- Rear half of a toy robot's head. It closes the head and must stop it from turning too far, since two thin wires run up through the neck.
- Datum: neck axis, z up from the top of the neck's seat, y rearward from the joint between the halves.
- Front half: sockets of 2.1 at x ±8, z 4.3, and a boss of 4.8 for a 2.3 mm screw at x 0, z 23.4. Its rim has a rebate for a lip 0.6 high.
- Torso: its halves close round a bore of 13.6, from z 0 to -3.8, with a rubber ring of 11 x 1.5.
- Stops in the torso: two faces in the plane y 0, from x ±3.55 to ±8.6 and z -5.9 to -7.8, looking rearward.
- Travel: 45° each way, by a child's hand.
- Load: 67 N pull; drops from 0.9 m.
- 200,000 a year.

The wires set the task at the neck. Under the peg's flange I add a sector that reaches 45° to each side of straight back. When the head has turned 45°, one flank of the sector lies flat on a stop face of the torso. Face on face spreads a child's twist better than a small pin would. The sector ends level with the bottom of the stops, and a 6.5 mm channel leaves the wires free.

The rest of the peg is half of a 13.4 mm journal with a ring groove and a 16.4 mm flange, held by the torso.

The shell is ABS, 1.9 mm thick, open to the front. The screw enters from behind in a sunk well, so the face stays clean. Two pins of 2 mm near the neck keep the halves of the peg in line, and a lip of 0.6 mm does the same round the rim. It stops above the neck, since lower down it would run into the bosses round the front half's sockets.

CAD program (CadQuery, mm):

```python
"""Helmet back."""

import math
import cadquery as cq

SEAM = 0.05  # each rim stands back from its parting; the halves meet on their bosses
LIP, LIP_PLAY = 0.6, 0.06  # the inner half of one rim stands out, into a rebate of the other
PAST = 1.0  # a half body runs this far past its parting
DRAFT, PIN_DRAFT = 1.5, 0.6
FAR = 260
FRONT, BACK = -1, 1  # halves of the head
LEFT, RIGHT = 1, -1
SCREW_HOLE, SCREW_WELL, SCREW_BOSS = 2.5, 4.8, 4.8
SPIGOT, SEAT = 0.5, 1.8  # a boss enters the well's tube by SPIGOT; the head bears at SEAT from the parting
DOWEL_D, DOWEL_LENGTH, DOWEL_BOSS = 2.0, 1.8, 4.2
PEG_D = 13.4
PEG_FLANGE = 16.4
PEG_FLANGE_THICK = 1.8
PEG_SEAT = 3.8
RING_BORE = 11
NECK_TRAVEL, NECK_WAY = 45, 6.5
NECK_STOP = -PEG_SEAT - PEG_FLANGE_THICK - 2.2  # from the seat: a sector under the flange lies flat on a stop face of the torso
HELMET = [(0.3, 11.6, 14.2, 11.8, 2.4), (8.5, 14.2, 15.9, 14.8, 2.4), (13, 15, 16.3, 15.6, 2.3), (28.3, 15, 16, 15.6, 2.2)]
HELMET_WALL = 1.9
CREST, CREST_LENGTH = [(5.8, 32, 0), (5.8, 24.2, 0)], 10.2
EAR_Z, EAR_X, EAR_D = 10.8, 17, 11
CHEEK, CHEEK_HIGH = [(-1, 1.6, 0), (6.2, 2.2, 1), (6.2, 12, 4), (3.6, 18, 2), (-1, 18.4, 0)], 0.8  # from the seam
AERIAL = [(12, 12), (16, 12), (15.7, 19.5, 6), (14.2, 23.4, 0.8), (11, 23.4)]
HEAD_SCREW_Z, HEAD_DOWEL = 23.4, (8, 4.3)


def tan(degrees):
    return math.tan(math.radians(degrees))


def spot(axes, *values):
    return cq.Vector(*(values[axes.index(k)] for k in "XYZ"))


def both(half):
    """A symmetric outline from the corners of one half."""
    return [*half, *flipped(half)[::-1]]


def flipped(corners, way=-1):
    return [(way * u, *rest) for u, *rest in corners]


def span(u0, u1, v0, v1):
    return [(u0, v0), (u1, v0), (u1, v1), (u0, v1)]


def outline(axes, corners, level, grow=0):
    """A closed wire through corners (u, v, radius), moved outward by grow."""
    points = [complex(*c[:2]) for c in corners]
    ways = [(b - a) / abs(b - a) for a, b in zip(points, points[1:] + points[:1])]
    turn = math.copysign(1, sum((a.conjugate() * b).imag for a, b in zip(points, points[1:] + points[:1])))
    bends = []
    for k, corner in enumerate(corners):
        come, go = ways[k - 1], ways[k]
        angle = math.atan2((go / come).imag, (go / come).real)
        tip = points[k] - 1j * turn * grow * (come + go) / (1 + math.cos(angle))
        radius = max(corner[2] + grow * turn * math.copysign(1, angle), 0.1) if corner[2:] and corner[2] else 0
        reach = radius * math.tan(abs(angle) / 2)
        middle = radius and tip + (go - come) / abs(go - come) * radius * (1 / math.cos(angle / 2) - 1)
        bends.append((tip - come * reach, middle, tip + go * reach, radius))
    x, y = spot(axes, 1, 0, 0), spot(axes, 0, 1, 0)
    begin = bends[0][2]
    wire = cq.Workplane(cq.Plane(spot(axes, 0, 0, level), x, x.cross(y))).moveTo(begin.real, begin.imag)
    for first, middle, last, radius in bends[1:] + bends[:1]:
        wire = wire.lineTo(first.real, first.imag)
        if radius:
            wire = wire.threePointArc((middle.real, middle.imag), (last.real, last.imag))
    return wire.close()


def pad(axes, corners, start, end, draft=DRAFT, true_at=None):
    """An outline drawn from start to end, narrowing by the draft. It has its size at start, or at true_at."""
    if not draft:
        wire = outline(axes, corners, start).val()
        return cq.Workplane(obj=cq.Solid.extrudeLinear(wire, [], spot(axes, 0, 0, end - start)))
    slope = math.copysign(1, end - start) * tan(draft)
    wires = [outline(axes, corners, w, -slope * (w - (start if true_at is None else true_at))).val() for w in (start, end)]
    return cq.Workplane(obj=cq.Solid.makeLoft(wires, True))


def turned(axes, u, v, profile):
    """A profile of (radius, level, corner radius) revolved about the third axis through u, v."""
    return (
        outline(axes[0] + axes[2] + axes[1], [(u + r, *rest) for r, *rest in profile], v)
        .revolve(360, (u, 0), (u, 1))
        .rotate(spot(axes, u, v, 0), spot(axes, u, v, 1), 37)
    )


def post(axes, u, v, d, start, end, draft=PIN_DRAFT, edge=0):
    """A round post of diameter d at start, narrowing by the draft."""
    return turned(axes, u, v, [(0, start), (d / 2, start), (d / 2 - abs(end - start) * tan(draft), end, edge), (0, end)])


def section(z, half, high, n, side, slope, tilt):
    """Half a superellipse at z. Its sides lean in by slope, and its plane by tilt."""
    high += PAST
    lean = min(slope * high, 0.6 * half)
    turns = [k * math.pi / 400 for k in range(401)]
    rise = [abs(math.sin(t)) ** (2 / n) if 0 < k < 400 else 0 for k, t in enumerate(turns)]
    fine = [complex((half - lean * r) * math.copysign(abs(math.cos(t)) ** (2 / n), math.cos(t)), high * r) for t, r in zip(turns, rise)]
    run = [0]
    for a, b in zip(fine, fine[1:]):
        run.append(run[-1] + abs(b - a))
    points, i = [fine[0]], 0
    for k in range(1, 16):
        s = run[-1] * k / 16
        while run[i + 1] <= s:
            i += 1
        points.append(fine[i] + (fine[i + 1] - fine[i]) * ((s - run[i]) / (run[i + 1] - run[i])))
    points.append(fine[-1])
    way = lambda p: cq.Vector(p.real, side * p.imag, -tilt * p.imag)
    points = [cq.Vector(0, -side * PAST, z) + way(p) for p in points]
    ends = [way(complex(-lean, k * high)).normalized() * (run[-1] / 16) for k in (1, -1)]
    return cq.Wire.assembleEdges([
        cq.Edge.makeSpline(points, tangents=ends, parameters=list(range(17)), scale=False),
        cq.Edge.makeLine(points[-1], points[0]),
    ])


def even(rows):
    """Rows at even steps, on curves that pass through the given ones and never overshoot them."""
    steps = [math.hypot(b[0] - a[0], max(abs(v - u) for u, v in zip(a[1:3], b[1:3]))) for a, b in zip(rows, rows[1:])]
    rates = [[(v - u) / h for u, v in zip(a, b)] for a, b, h in zip(rows, rows[1:], steps)]
    slopes = [rates[0], *([2 * p * q / (p + q) if p * q > 0 else 0 for p, q in zip(a, b)] for a, b in zip(rates, rates[1:])), rates[-1]]
    out, count = [], min(max(round(sum(steps) / 2), 16), 30)
    for i in range(count):
        s, k = i * sum(steps) / (count - 1), 0
        while k < len(steps) - 1 and s > steps[k]:
            s, k = s - steps[k], k + 1
        t, h = s / steps[k], steps[k]
        out.append([(1 + 2 * t) * (1 - t) ** 2 * a + t * (1 - t) ** 2 * h * p + t * t * (3 - 2 * t) * b + t * t * (t - 1) * h * q
                    for a, b, p, q in zip(rows[k], rows[k + 1], slopes[k], slopes[k + 1])])
    return out


def helmet(side, wall=0):
    """One half of the helmet, lofted through rows (z, half width, height, fullness), wall inside its skin.
    Its ends are rounded off by (depth, radius across, radius in height); a radius of None takes all there is."""
    rows = [(z, half, back if side == BACK else front, n) for z, half, front, back, n in HELMET]
    near = lambda table, k: (table[max(k - 1, 0)], table[min(k + 1, len(table) - 1)])
    step = lambda k, i: wall * math.hypot(1, (near(rows, k)[1][i] - near(rows, k)[0][i]) / (near(rows, k)[1][0] - near(rows, k)[0][0]))
    rows = [(z, half - step(k, 1), high - step(k, 2), n) for k, (z, half, high, n) in enumerate(rows)]
    for way, how in ((1, (3.5, 3, 3)), (-1, (12, None, None))):
        (z, half, high, n), *rest = rows[::way]
        depth, across, drop = (None if v is None else max(v - wall, 0.6) for v in how)
        closing = []
        for f in (0.12, 0.2, 0.3, 0.4, 0.5, 0.6, 0.7, 0.8, 0.87, 0.93, 0.97, 0.99, 1):
            at = z + way * (wall + depth * (1 - math.sqrt(1 - f * f)))
            closing.append((at, half - (across or half) * (1 - f), high - (drop or high) * (1 - f), n))
        rows = (closing + rest)[::way]
    rows, wires = even(rows), []
    for k, (z, half, high, n) in enumerate(rows):
        a, b = near(rows, k)
        steep = min(math.hypot(1, abs(b[1] - a[1]) / (b[0] - a[0])), 4)
        tilt = tan(1) * (2 * (z - rows[0][0]) / (rows[-1][0] - rows[0][0]) - 1)
        wires.append(section(z, half, high, n, side, tan(DRAFT) * steep, tilt))
    return cq.Workplane(obj=cq.Solid.makeLoft(wires))


def screw_tube(axes, u, v):
    """The tube round a screw's well. Its end takes the boss's spigot."""
    outer = SCREW_WELL / 2 + 1.1
    return turned(axes, u, v, [
        (0, SEAT), (0, 30), (outer + 30 * tan(PIN_DRAFT), 30), (outer, 0), (SCREW_BOSS / 2 + 0.1, 0),
        (SCREW_BOSS / 2 + 0.07, SPIGOT), (SCREW_HOLE / 2, SPIGOT), (SCREW_HOLE / 2, SEAT),
    ])


def dowel(axes, u, v):
    """A pin that stands out of one half."""
    return post(axes, u, v, DOWEL_D, 0.5, -DOWEL_LENGTH, 1, edge=0.4)


def dowel_boss(axes, u, v):
    """The boss under a pin."""
    return post(axes, u, v, DOWEL_BOSS, 0, 30, -PIN_DRAFT)


def peg(axes, u, v, root):
    """Collar, journal, ring groove and flange of a peg."""
    flange, journal, groove, middle, end = PEG_FLANGE / 2, PEG_D / 2, RING_BORE / 2, -PEG_SEAT / 2, -PEG_SEAT - PEG_FLANGE_THICK
    profile = [(0, root, 0), (flange, root, 0), (flange, 0.2, 0), (journal, 0.12, 0), (journal, middle + 1, 0), (groove, middle + 0.92, 0.4),
               (groove, middle - 0.92, 0.4), (journal, middle - 1, 0), (journal, -PEG_SEAT - 0.15, 0), (flange, -PEG_SEAT - 0.25, 0), (flange, end, 0),
               (0, end - 0.2, 0)]
    return turned(axes, u, v, profile)


def helmet_skin():
    crest = pad("XZY", both(CREST), -2, CREST_LENGTH, true_at=0).faces(">Y").edges().fillet(1.5)
    skin = helmet(BACK).union(helmet(BACK, -1.7).intersect(crest))
    cheeks = helmet(BACK, -CHEEK_HIGH)
    for way in (LEFT, RIGHT):
        skin = skin.union(cheeks.intersect(pad("YZX", CHEEK, way * 9, way * 20, 0)))
    for way in (LEFT, RIGHT):
        ear = [(0, 10), (EAR_D / 2 + 0.5, 10), (EAR_D / 2, EAR_X - 0.25, 0.6), (0, EAR_X)]
        skin = skin.union(turned("YZX", 0, EAR_Z, [(r, way * x, *rest) for r, x, *rest in ear]))
        skin = skin.union(pad("XZY", flipped(AERIAL, way), -PAST, 1.6, 3))
    skin = skin.union(peg("XYZ", 0, 0, 1.2))
    half = PEG_FLANGE / 2 * math.cos(math.radians(NECK_TRAVEL)) - 0.2  # the neck's stop
    stop = post("XYZ", 0, 0, PEG_FLANGE - 0.2, -PEG_SEAT - 1, -10, 0)
    skin = skin.union(stop.intersect(pad("XZY", span(-half, half, NECK_STOP, 0), 0, 10, PIN_DRAFT)))
    skin = skin.cut(post("XZY", 0, HEAD_SCREW_Z, SCREW_WELL, SEAT, 30, -PIN_DRAFT))
    for way in (LEFT, RIGHT):
        skin = skin.union(dowel("XZY", way * HEAD_DOWEL[0], HEAD_DOWEL[1]))
    return skin


def helmet_hollows(side, wall):
    ear = [(0, 9), (EAR_D / 2 - wall, 9), (EAR_D / 2 - wall - 0.2, EAR_X - wall - 0.3), (0, EAR_X - wall - 0.1)]
    return [helmet(side, wall), *(turned("YZX", 0, EAR_Z, [(r, way * x) for r, x in ear]) for way in (LEFT, RIGHT))]


def rim():
    """What the half shell gives up at its rim. It keeps a lip there, which does not run through the neck."""
    given_up = pad("XZY", span(-FAR, FAR, -FAR, FAR), -FAR, SEAM, 0)
    band = pad("XZY", span(-FAR, FAR, 5 + 3 * LIP_PLAY, FAR), -LIP, FAR, 0)
    for body in helmet_hollows(FRONT, HELMET_WALL / 2 + LIP_PLAY):
        given_up = given_up.cut(body.intersect(band))
    return given_up


def helmet_room():
    room, *ears = helmet_hollows(BACK, HELMET_WALL)
    for ear in ears:
        room = room.union(ear)
    room = room.union(post("XYZ", 0, 0, NECK_WAY, 3, -9, 0))  # way for the eye wires
    room = room.union(rim())
    flanks = [(0, 0), (9, 9 * tan(NECK_TRAVEL)), (9, -3), (-9, -3), (-9, 9 * tan(NECK_TRAVEL))]
    under = pad("XZY", span(-6.2, 6.2, -9, 0.1 - PEG_SEAT - PEG_FLANGE_THICK), -2, 8, PIN_DRAFT)
    room = room.union(pad("XYZ", flanks, 0, -10, 0).intersect(under))
    room = room.cut(screw_tube("XZY", 0, HEAD_SCREW_Z))
    for way in (LEFT, RIGHT):
        at = ("XZY", way * HEAD_DOWEL[0], HEAD_DOWEL[1])
        room = room.cut(dowel_boss(*at)).cut(dowel(*at))
    return room


skin = helmet_skin()
room = helmet_room()

result = skin.cut(room)
```
